This frame member stands at the front, and again at the rear, of a low two-shelf equipment trolley. It carries the upper shelf down to two castors.

Datum: midway between its two feet, 71 mm above the floor; x across, z up.

- Castor axes at x = ±248. Each castor comes with a push-in socket for 3/4 inch (19.05 mm) round tube, wall 1 to 1.5 mm.
- Shelf underside at z = 379, held by 4.8 mm screws from below at x = ±150. Screws are 32 mm long, with 9.1 mm heads, and should enter the shelf about 13 mm.
- Other 19.05 mm frame legs are welded alongside each leg, on its inner side and towards the trolley's middle.
- Loads: 225 N down at mid-span; separately, 100 N sideways at the floor under one leg, with 75 N at mid-span.
- Wiped daily with disinfectant.
- 800 a year.

The castor sockets call for 19.05 mm round tube, so one bent piece can be both legs and shelf bearer, with no joint at the top corners. I use S235 steel with a 1.2 mm wall: it welds easily and lies within the sockets' range.

The sideways load governs. 100 N x 440 mm = 44 Nm, or 156 MPa on a section modulus of 283 mm³. At the screw holes, both loads put 39 Nm on the 185 mm³ left, or 211 MPa, under the 235 MPa yield. The 225 N load alone gives 99 MPa.

The legs are 496 mm apart on centres. The level run's centre is 369.5 mm above the feet, which puts its top at the shelf. Mandrel bends of 55 mm radius, 2.9 diameters, leave the screw holes 43 mm clear of the bends, measured to their centres.

The 5.3 mm holes go through both walls. Each head bears on the tube's underside, and the screw enters the shelf by 32 - 19 = 13 mm. Powder coat follows welding and drilling.

CAD program (CadQuery, mm):

```python
"""Main hoop."""

import cadquery as cq

TUBE_D = 19.05
TUBE_WALL = 1.2
TUBE_BORE = TUBE_D - 2 * TUBE_WALL
BEND_R = 55  # on the centre line
MAIN_SPAN = 496  # between the castor legs, across
FOOT_Z = 71  # all tube ends, above the floor
BOARD_T = 18
TOP_Z = 468  # upper face of the shelf, above the floor
TALL_RISE = TOP_Z - BOARD_T - TUBE_D / 2 - FOOT_Z  # tube end to the centre of the level run
TOP_SCREW_PITCH = 300
SCREW_HOLE_D = 5.3  # through both walls; the tube stays round under the 1 Nm that the screw is given


def arch(span, rise, radius, d, bore=0):
    """An upside-down U of tube or wire in the XZ plane, its ends on z = 0."""
    path = (
        cq.Workplane("XZ")
        .moveTo(-span / 2, 0)
        .lineTo(-span / 2, rise - radius)
        .tangentArcPoint((-span / 2 + radius, rise), relative=False)
        .lineTo(span / 2 - radius, rise)
        .tangentArcPoint((span / 2, rise - radius), relative=False)
        .lineTo(span / 2, 0)
        .wire()
    )
    profile = cq.Workplane("XY").center(-span / 2, 0).circle(d / 2)
    if bore:
        profile = profile.circle(bore / 2)
    return profile.sweep(path)


span = MAIN_SPAN
rise = TALL_RISE
screw_pitch = TOP_SCREW_PITCH

screw_holes = (
    cq.Workplane("XY", origin=(0, 0, rise))
    .rarray(screw_pitch, 1, 2, 1)
    .circle(SCREW_HOLE_D / 2)
    .extrude(TUBE_D, both=True)
)

hoop = arch(span, rise, BEND_R, TUBE_D, TUBE_BORE).cut(screw_holes)

result = hoop
```
